- Housing of a downward light bar on a greenhouse camera carriage; it also cools the lamps.
- Datum: the top face, on the middle line.
- Inside: an LED strip on an aluminium board, 696 × 31.4 × 1.6 mm, 20 W, and an opal glass 697 × 31.5 × 2 mm below it. Both slide in from an end.
- End caps with gaskets: two M3 screws each, 13 mm either side of the middle, 19 mm down.
- Hung from above by M5 nuts, 11 mm wide and 4 mm high, which must slide to any place along the bar.
- Air up to 40 °C, spray and drips.
- 40 a year; one tool may be paid for.

Every inner feature runs the full length, so one extruded section does all the work. Saw cuts at 697 mm and tapped ends finish it. Milling grooves into 40 stock tubes a year would soon cost more than the die.

The section is 36 × 34 mm with 2 mm walls. On top, a 6.2 mm slot opens into a channel 11.4 × 4.5 mm for the sliding nuts. The LED board lies flat under this, in a groove 1.9 mm high. It rests on the groove's lips, so most of its back is parted from the aluminium by 0.3 mm of air. Top and sides offer 0.072 m²; at 8 W/m²K, 20 W warms them by at most 35 K. Over the board's 0.022 m², the air gap adds at most 20 × 0.0003 / (0.03 × 0.022) = 9 K. So in air of 40 °C the board may reach 84 °C, which the LED strip must bear.

The glass slides in a 2.3 mm groove, over a 28 mm opening. Two ports with 2.5 mm cores are tapped M3, 10 mm deep, for the caps. Each port is open to the inside by a 1.3 mm slit, so the die needs no loose core there. Powder coating protects the outside.

CAD program (CadQuery, mm):

```python
"""Bar body. An extrusion with a nut slot on top, and inside it grooves for the LED strip and the diffuser, and two screw ports."""

import cadquery as cq

SIDES = (-1, 1)
PITCH = {2.5: 0.45, 3: 0.5, 4: 0.7, 5: 0.8, 6: 1, 8: 1.25, 10: 1.5}  # ISO metric coarse
BAR_L = 697
BAR_W = 36
BAR_H = 34
BAR_WALL = 2
BAR_SLOT, BAR_NUT_W, BAR_SLOT_DEPTH, BAR_PORT_Y, BAR_PORT_Z, DIFFUSER_T, DIFFUSER_Z = 6.2, 11, 6.5, 13, -19, 2, -32.3

BAR_INSIDE, BAR_CEILING = BAR_W / 2 - BAR_WALL, -BAR_SLOT_DEPTH - BAR_WALL
PORTS = [(s * BAR_PORT_Y, BAR_PORT_Z) for s in SIDES]


def patch(y0, y1, z0, z1, mode="a"):
    spots = [(s * (y0 + y1) / 2, (z0 + z1) / 2) for s in SIDES]
    profile.push(spots).rect(y1 - y0, z1 - z0, mode=mode).reset()


profile = cq.Sketch().push([(0, -BAR_H / 2)]).rect(BAR_W, BAR_H).reset().vertices().fillet(1.5).reset()
patch(0, BAR_SLOT / 2, -BAR_WALL, 0, "s")
patch(0, BAR_NUT_W / 2 + 0.2, -BAR_SLOT_DEPTH, -BAR_WALL, "s")
patch(BAR_NUT_W / 2 + BAR_WALL, BAR_INSIDE, -BAR_SLOT_DEPTH, -BAR_WALL, "s")
patch(0, BAR_INSIDE, DIFFUSER_Z, BAR_CEILING, "s")
patch(0, BAR_INSIDE - 2, -BAR_H, DIFFUSER_Z, "s")
patch(BAR_INSIDE - 2, BAR_INSIDE, DIFFUSER_Z + DIFFUSER_T + 0.3, DIFFUSER_Z + DIFFUSER_T + 1.8)
patch(BAR_INSIDE - 3, BAR_INSIDE, BAR_CEILING - 3.4, BAR_CEILING - 1.9)
patch(BAR_PORT_Y - 2.5, BAR_INSIDE, BAR_PORT_Z - 3, BAR_PORT_Z + 3)
profile.push(PORTS).circle((3 - PITCH[3]) / 2, mode="s").reset()
patch(0, BAR_PORT_Y, BAR_PORT_Z - 0.65, BAR_PORT_Z + 0.65, "s")
patch(BAR_W / 2 - 0.4, BAR_W / 2, 4.5 - BAR_H, 5.5 - BAR_H, "s")  # the line along each side
profile.clean()

body = cq.Workplane("YZ", origin=(-BAR_L / 2, 0, 0)).placeSketch(profile).extrude(BAR_L)
for s in SIDES:
    end = cq.Workplane("YZ", origin=(s * BAR_L / 2, 0, 0))
    body = body.cut(end.pushPoints(PORTS).circle(3 / 2).extrude(-s * 10))

result = body
```
